A downward-facing quadcopter motor needs a shaft to carry its rotor in two 684 bearings (4 x 9 x 4 mm, inner rings 5.6 mm across). Below the motor's mounting face the bearings lie at 0.8 to 4.8 mm and 12.5 to 16.5 mm. The bell, bored 4.00 mm, occupies 17.5 to 23 mm; the propeller's 4 mm bore and a clamp plate follow, down to 29.4 mm. Above the upper bearing sit a 0.3 mm wave washer, a 1 mm shim and a DIN 6799 clip for a 3.2 mm groove, inside a 10 mm opening. Thrust pushes the rotor up with 22 N, and the washer preloads the bearings with 3.6 N. The propeller is screwed to the bell. The motor is unsealed; 2,000 shafts are needed a year.

Thrust must reach the lower bearing without relying on a press fit. A 5.6 mm collar, 1 mm thick, therefore stands between the bell and that bearing's inner ring, and it also stops the shaft in the bell.

Each length has its own diameter. The journal is 3.99 mm, so the inner rings can slide under the washer's preload. The bell seat is 4.03 mm, a 0.03 mm press. The propeller pilot is 3.95 mm and ends 0.4 mm short of the clamp plate's face. The clip groove starts 0.5 mm above the mounting face, where washer and shim end. Drive torque goes from bell to propeller through their screws, so the shaft needs no flat or key.

Stainless 420 resists damp air and can be hardened. The shaft is turned from each end up to the collar, hardened to 50 HRC against wear from the sliding rings, and ground.

The part in CadQuery (millimetres):

```python
"""Motor shaft. Clip groove, bearing journal, the collar that stops it in the bell, press seat and pilot for the propeller."""

import cadquery as cq

BEARING_BORE = 4
BEARING_RACE_D = 5.6
TUBE_END = 16.5
BEARING_SINK = 0.8
SHIM_T = 1
COLLAR_T = 1                        # on the shaft, between bell and lower bearing
WAVE_H = 0.3
BELL_FLOOR = TUBE_END + COLLAR_T
MOTOR_H = 23
SHAFT_TOP, SHAFT_END = 3, 29
JOURNAL_D = 3.99                    # the inner rings slide on it under the wave washer, and the rotor draws out once its clip is off
SHAFT_PRESS, SHAFT_PILOT_D = 0.03, 3.95
CLIP_GROOVE_D = 3.2
CLIP_T = 0.6
CLIP_Z = SHIM_T + WAVE_H - BEARING_SINK
EDGE = 0.3                          # lead-in and edge break of turned pieces


def turned(profile):
    """A solid of revolution about z through (radius, z) corners."""
    return cq.Workplane("XZ").polyline(profile).close().revolve(360, (0, 0), (0, 1))


r, seat, pilot, groove = JOURNAL_D / 2, (BEARING_BORE + SHAFT_PRESS) / 2, SHAFT_PILOT_D / 2, CLIP_Z + CLIP_T + 0.05

result = turned([(0, SHAFT_TOP), (r - EDGE, SHAFT_TOP), (r, SHAFT_TOP - EDGE), (r, groove), (CLIP_GROOVE_D / 2, groove),
                 (CLIP_GROOVE_D / 2, CLIP_Z), (r, CLIP_Z), (r, -TUBE_END), (BEARING_RACE_D / 2, -TUBE_END),
                 (BEARING_RACE_D / 2, -BELL_FLOOR), (seat, -BELL_FLOOR), (seat, -MOTOR_H),
                 (pilot, -MOTOR_H), (pilot, EDGE - SHAFT_END), (pilot - EDGE, -SHAFT_END), (0, -SHAFT_END)])
```
